Design the back plate for the electrical gear inside a kiosk's counter. Heights are from the floor, lengths from the front post's centre line.

- Two 40 mm posts, 846 apart, have pilot holes for 4.2 tapping screws at 450 and 850.
- Two 730 mm top-hat rails lie at heights 610 and 790, centred at 433, each with six screws at 140 pitch. Their units stand up to 128 out, reach 853 high, and weigh 11 kg in all.
- A circuit board sits on press-in standoffs (4.2 holes, pattern 120 x 60) centred at 538, height 480.
- Separate sheets close the box: one the front end, the other the face and the back end. The outer sides of their end walls stand at 62 and 804. Their feet are screwed at 46 and 820, at heights 500 and 800; they reach 884 high and 196 out.

Drinks and rinse water may drip from the worktop. A frame rail passes overhead at 908. Cables enter from below. 30 a year.

The drips decide the shape: the plate's top edge is folded over as a roof, so no joint lies above live parts. Everything is cut and bent from one 2 mm sheet of 5052, which folds well and needs no coating in here.

The flat part is 874 x 450 and laps both posts. Only the 742 mm between the two closing sheets is folded; that strip rises 10 above the rest, so the bend runs clear of the plate's ends. The roof reaches 196 out, level with the cover, and its top lies at 889, under the rail.

Four 4.5 holes take the post screws, 42 N each for 17 kg: 11 of rails and units, 3 of plate and 3 of closing sheets. The rails and closing sheets get 3.3 pilots for tapping screws, so no nuts are needed behind. The four standoff holes are reamed to 4.2, as the press fit depends on them.

The part in CadQuery (millimetres):

```python
"""Gear plate. Its top edge is folded over as the roof of the box.
x = 0 lies 22 in front of the front post's centre line, and the plate runs from there toward -x; y is the height from the floor, and the gear stands on z = 0."""

import cadquery as cq

SIDES = (1, -1)
CLEAR = {2: 2.4, 2.5: 2.9, 3: 3.4, 4: 4.5, 5: 5.5, 6: 6.6, 8: 9, 10: 11}
PILOT = {2.9: 2.3, 3.5: 2.8, 4.2: 3.3}  # holes for tapping screws
COUNTER_D = 890
T = 2  # all panels
TUBE = 40
EDGE = T + TUBE / 2  # from a panel's face to the middle of the tube behind it

GEAR_SCREWS_Z = (450, 850)
GEAR_SCREWS = [(-y, z) for y in (EDGE, COUNTER_D - EDGE) for z in GEAR_SCREWS_Z]
GEAR_Z = (425, 885)
GEAR_BOX_Y = (84, 826)
GEAR_BOX_D = 196
GEAR_END_SCREWS = [(16 - GEAR_BOX_Y[0], z) for z in (500, 800)]
GEAR_COVER_SCREWS = [(-16 - GEAR_BOX_Y[1], z) for z in (500, 800)]
DIN_L = 730
DIN_FROM = 90
DIN_Z = (790, 610)
DIN_PITCH = 140
DIN_SCREWS = [(-DIN_FROM - DIN_L / 2 + (k - 2.5) * DIN_PITCH, z) for z in DIN_Z for k in range(6)]  # their heads lie in the hat, under the units
VALVE_BOARD = (130, 70)
VALVE_BOARD_AT = (-560, 480)
BOARD_HOLES = [
    (VALVE_BOARD_AT[0] + a * (VALVE_BOARD[0] / 2 - 5), VALVE_BOARD_AT[1] + b * (VALVE_BOARD[1] / 2 - 5))
    for a in SIDES
    for b in SIDES
]

(low, high), (front, back) = GEAR_Z, (-y for y in GEAR_BOX_Y)

# the roof, with its bend and the strip that joins it to the plate
roof = (
    cq.Workplane("YZ", origin=(back, 0, 0))
    .moveTo(high - 10, -T)
    .lineTo(high, -T)
    .tangentArcPoint((high + 2 * T, T), relative=False)
    .lineTo(high + 2 * T, GEAR_BOX_D)
    .lineTo(high + T, GEAR_BOX_D)
    .lineTo(high + T, T)
    .tangentArcPoint((high, 0), relative=False)
    .lineTo(high - 10, 0)
    .close()
    .extrude(front - back)
)

plate = (
    cq.Workplane("XY", origin=(0, 0, -T))
    .moveTo(-COUNTER_D / 2, (low + high - 10) / 2)
    .rect(COUNTER_D - 16, high - 10 - low)
    .extrude(T)
    .edges("|Z")
    .fillet(4)
    .union(roof)
)
plate = plate.pushPoints(GEAR_SCREWS).circle(CLEAR[4] / 2).cutThruAll()
plate = plate.pushPoints(DIN_SCREWS + GEAR_END_SCREWS + GEAR_COVER_SCREWS).circle(PILOT[4.2] / 2).cutThruAll()
plate = plate.pushPoints(BOARD_HOLES).circle(4.2 / 2).cutThruAll()

result = plate
```
